The lower run of an energy chain needs a straight track on a machine's deck. The chain is 26 mm wide and 15 high and bends round a 25 mm radius at its middle line. Its upper run's underside is held 53 mm above the deck. Measured along the track from the chain's fixed end, two M3 screws at 7 mm, 10 mm apart, pass through the chain's bracket into the deck, and the deck has one more M3 thread on the centreline at 290 mm. The bend moves, and the chain first touches down up to 315 mm from the datum. 20 mm is free on each side of the centreline. Two per machine, 400 a year, dry indoor use.

The bend fixes the height of the floor. The two runs lie 2 × 25 = 50 mm apart and the upper one is at 53 mm, so the lower one must lie 3 mm above the deck. The floor is therefore 3 mm thick.

Lips 5 mm high guide the chain without catching its links. They stand 26.6 mm apart, which leaves 0.3 mm on each side. A lip that short is hard to fold in 3 mm sheet, and the fold's radius would lift the chain's edge. An extruded 6063 channel has square inner corners and needs only sawing and drilling.

At 330 mm it ends 15 mm past the farthest touchdown. Two plain holes let the chain's own screws clamp the fixed end, and the third hole is countersunk so that the chain lies flat over its screw.

The part in build123d (millimetres):

```python
"""Y chain trough. The origin is at the chain's fixed end, on top of the floor; x runs along the track, and the deck is at z = -3."""

from typing import NamedTuple
from build123d import *

UP = (0, 0, 1)
DOWN = (0, 0, -1)
RIGHT = (1, 0, 0)
BACK = (0, 1, 0)
CUT = Mode.SUBTRACT
CLEARANCE = {3: 3.4, 4: 4.5, 5: 5.5, 6: 6.6}
COUNTERBORE = {3: 6.5, 4: 7.5, 5: 9.5, 6: 11}


class Screws(NamedTuple):
    """A pattern of screws: the way they point, the points under their heads, and the grip before the thread begins."""

    kind: str
    m: int
    length: int
    way: tuple
    at: list
    grip: float

    def moved(self, *places):
        way = tuple(round(v, 9) for v in (places[0] * Pos(self.way)).position - places[0].position)
        return self._replace(way=way, at=[tuple((place * Pos(p)).position) for place in places for p in self.at])


def pm(half, middle=0):
    return (middle - half, middle + half)


def grid(*axes):
    points = [()]
    for values in axes:
        points = [(*p, v) for p in points for v in (values if isinstance(values, (tuple, list)) else (values,))]
    return points


Y_CHAIN = (26, 15, 15)
TROUGH_T = 3
Y_TROUGH_L = 330
CHAIN_WALL = 2.5
CHAIN_SCREWS = Screws("sunk", 3, 6, DOWN, grid(7, pm(5), CHAIN_WALL), CHAIN_WALL)  # only their places are used here; through this floor the screws are M3 x 10, with 4.5 in the deck
TROUGH_SCREWS = Screws("sunk", 3, 8, DOWN, [(-40, 0, 0)], TROUGH_T)
AXES = {"x": (Plane.YZ, RIGHT), "y": (Plane.XZ, BACK), "z": (Plane.XY, UP)}


def ends(span):
    return tuple(sorted(span)) if isinstance(span, tuple) else pm(span / 2)


def push(sketch, axis, span, mode):
    (plane, way), (start, end) = AXES[axis], ends(span)
    extrude(Pos(Vector(way) * start) * (plane * sketch), end - start, dir=way, mode=mode)


def outline(points):
    """A closed outline; a third number rounds that corner."""
    with BuildSketch() as sketch:
        Polygon(*[p[:2] for p in points], align=None)
        for p in points:
            if len(p) > 2:
                fillet(sketch.vertices().sort_by_distance((*p[:2], 0))[0], p[2])
    return sketch.sketch


def both(half):
    """An outline that is symmetric about its upright, from its right half."""
    return [*half, *[(-p[0], *p[1:]) for p in reversed(half)]]


def prism(axis, points, span, mode=Mode.ADD):
    push(outline(points), axis, span, mode)


def rod(axis, centres, d, span, mode=Mode.ADD):
    with BuildSketch() as sketch:
        with Locations(*centres):
            Circle(d / 2)
    push(sketch.sketch, axis, span, mode)


def turned(points, mode=Mode.ADD):
    revolve(Plane.XZ * outline(points), Axis.Z, mode=mode)


def drilled(screws, profile):
    """One hole of this half section (radius, depth from under the head) for each screw."""
    with BuildPart() as tool:
        turned(profile)
    with Locations(*[Plane(origin=p, z_dir=screws.way) for p in screws.at]):
        add(tool.part, mode=CUT)


def clear(screws, sink=0):
    """Clearance holes, with the head's countersink or a counterbore so deep."""
    r, grip = CLEARANCE[screws.m] / 2, screws.grip
    mouth = [(r, 0), (0, 0)]
    if screws.kind == "sunk":
        mouth = [(r, 1.12 * screws.m - r), (1.12 * screws.m, 0), (0, 0)]
    elif sink:
        mouth = [(r, 0), (COUNTERBORE[screws.m] / 2, 0), (COUNTERBORE[screws.m] / 2, -sink), (0, -sink)]
    drilled(screws, [(0, grip), (r, grip), *mouth])


def flat(screws):
    return [p[:2] for p in screws.at]


def trough_profile(chain, length):
    half, lip = chain[0] / 2 + 0.3, 5
    with BuildPart() as part:
        prism("x", both([(half + 2, -TROUGH_T), (half + 2, lip), (half, lip), (half, 0)]), (0, length))
    return part.part


chain = Y_CHAIN
length = Y_TROUGH_L

with BuildPart() as part:
    add(trough_profile(chain, length))
    rod("z", flat(CHAIN_SCREWS), CLEARANCE[3], (-TROUGH_T, 0), CUT)
    clear(TROUGH_SCREWS.moved(Pos(length, 0, 0)))

result = part.part
```
